Two live 200 A contacts, 72 mm apart, need an insulating stand in a meter socket. Its foot rests on an earthed 1.5 mm bracket with M5 threads at ±14 from the middle and 7.1 mm holes at ±23; 4 mm wires cross under it at ±7. The contacts' terminals seat 50 above the foot. Each has a tongue 30 wide and 7 thick that points outward at 45 degrees, away from the middle, ends 7.5 behind its M6 x 25 screw, and has a 28 N m twist put on it. The terminal's body begins 15.5 in front of that screw and hangs 25 below the seat. The screws come from below, with 14 mm washers. In the middle, 6 higher, sits a small neutral contact with a tail 7.8 wide and an M4 screw 17 outward. Keep 9.5 mm of air and 14 of surface between line and neutral or earth. Make 40,000 a year, all alike.

Torque decides the material. The tongue can only push on its pocket over about 18 mm, so 28 N m becomes at least 1.6 kN on a wall. Glass-filled polyester (BMC), compression moulded, has about 110 MPa flexural strength; plain phenolic has less. The side walls are about 8 thick, and flare over their last part so that the tongue does not bear on the edge. The pocket's rear corners, which also take the push, are weaker: at one, under 4 is left to the stand's inward face, and at the other about 2.4 to the well of the bracket's screw. The margin of side walls and corners alike is thin and needs a test, with the twist put on both ways.

Two dowels, 7 mm across and 46 apart, pass the twist to the bracket at about 610 N each.

All screw wells run straight up or down with draft, and the middle is cored, so the mould needs no slides. The bracket's screws are reached from the front, and the contacts' screws are sunk in wells from below. Grooves in the foot hold the wires. A shelf with two low ribs keeps the neutral contact's tail straight.

The part in build123d (millimetres):

```python
"""Block. The lugs' seat is z = 0, and the mould parts there; +x is outward."""

from build123d import *

JAW_Y = 72 / 2
BLOCK_W, BLOCK_L, BLOCK_H, BLOCK_KEY, BLOCK_FLOOR, BLOCK_SCREW_Y = 23, 99, 50, 6, 8, 14
HEAD_BACK, HEAD_FRONT, HEAD_WALL, HEAD_INSIDE, POCKET_PLAY = 22, 14.5, 8, 20, 0.15  # the block's heads wall the tangs in
MOUTH_L, MOUTH_FLARE = 4, 2  # the walls flare before they end, so that a tang bears clear of the head's edge
DOWEL_D, DOWEL_H, DOWEL_Y = 7, 2, 23  # on the block's foot
LUG_L = 30
LUG_ANGLE = 45
TANG_END = 7.5
TANG_HOLE = 6.2
WASHER_D = 14
FIFTH_SCREW = 17
FIFTH_TAIL = 22
WIRE_D = 4
WIRE_Y = 7
CLEAR = {4: 4.5, 5: 5.5, 6: 6.6}
UP = (Align.CENTER, Align.CENTER, Align.MIN)
DOWN = (Align.CENTER, Align.CENTER, Align.MAX)

lugs = [Location((0, s * JAW_Y), s * LUG_ANGLE) for s in (1, -1)]
along = (Align.MIN, Align.CENTER)
side = LUG_L / 2 + POCKET_PLAY
wall = [(-TANG_END - POCKET_PLAY, side), (HEAD_FRONT - MOUTH_L, side), (HEAD_FRONT + MOUTH_L, side + MOUTH_FLARE)]
with BuildPart() as block:
    with BuildSketch():
        RectangleRounded(BLOCK_W, BLOCK_L, 7)
    extrude(amount=-BLOCK_H, taper=1)
    with BuildSketch():
        RectangleRounded(BLOCK_W, 2 * JAW_Y, 1)
    extrude(amount=BLOCK_KEY, taper=1)
    with BuildSketch() as heads:
        with Locations(*[lug * Pos(-HEAD_BACK, 0) for lug in lugs]):
            Rectangle(HEAD_BACK + HEAD_FRONT, LUG_L + 2 * HEAD_WALL, align=along)
        split(bisect_by=Plane.YZ.offset(-HEAD_INSIDE))
        fillet(heads.vertices(), 2)
    extrude(amount=BLOCK_KEY, taper=1)
    extrude(heads.sketch, amount=BLOCK_FLOOR, dir=(0, 0, -1), taper=1)
    with BuildSketch():  # pockets that stop the lugs turning
        with Locations(*lugs):
            Polygon(*[(x, -y) for x, y in wall], *reversed(wall), align=None)
    extrude(amount=BLOCK_KEY, taper=-1, mode=Mode.SUBTRACT)
    with Locations((0, 0, -BLOCK_H)), GridLocations(0, 2 * DOWEL_Y, 1, 2):
        Cone(DOWEL_D / 2 - 0.04, DOWEL_D / 2, DOWEL_H, align=DOWN)
    with BuildSketch():  # shelf for the neutral contact
        RectangleRounded(FIFTH_TAIL + 2, 14.5, 1.5, align=along)
    extrude(amount=BLOCK_KEY, taper=1)
    with BuildSketch(Plane.XY.offset(BLOCK_KEY)):
        with Locations((FIFTH_SCREW - 1, 0)), GridLocations(0, 11, 1, 2):
            RectangleRounded(12, 2.4, 0.6)
    extrude(amount=2, taper=2)
    with BuildSketch(Plane.XY.offset(-BLOCK_H)):
        RectangleRounded(14, 11, 2)
    extrude(amount=BLOCK_H, taper=1, mode=Mode.SUBTRACT)
    with BuildSketch(Plane.XY.offset(-BLOCK_H)):  # grooves for the wires under the foot
        with GridLocations(0, 2 * WIRE_Y, 1, 2):
            Rectangle(2 * BLOCK_W, WIRE_D + 0.5)
    extrude(amount=WIRE_D, taper=2, mode=Mode.SUBTRACT)
    with GridLocations(0, 2 * JAW_Y, 1, 2):
        Cone(TANG_HOLE / 2 + 0.1, TANG_HOLE / 2, BLOCK_FLOOR, align=DOWN, mode=Mode.SUBTRACT)
        with Locations((0, 0, -BLOCK_FLOOR)):
            Cone(WASHER_D / 2 + 1.2, WASHER_D / 2 + 0.5, BLOCK_H - BLOCK_FLOOR, align=DOWN, mode=Mode.SUBTRACT)
    with Locations((0, 0, BLOCK_FLOOR - BLOCK_H)), GridLocations(0, 2 * BLOCK_SCREW_Y, 1, 2):
        Cone(CLEAR[5] / 2 + 0.1, CLEAR[5] / 2, BLOCK_FLOOR, align=DOWN, mode=Mode.SUBTRACT)
        Cone(5, 5.5, BLOCK_H - BLOCK_FLOOR + BLOCK_KEY, align=UP, mode=Mode.SUBTRACT)
    with Locations((FIFTH_SCREW, 0)):
        Cone(CLEAR[4] / 2, CLEAR[4] / 2 + 0.1, BLOCK_KEY, align=UP, mode=Mode.SUBTRACT)

result = block.part
```
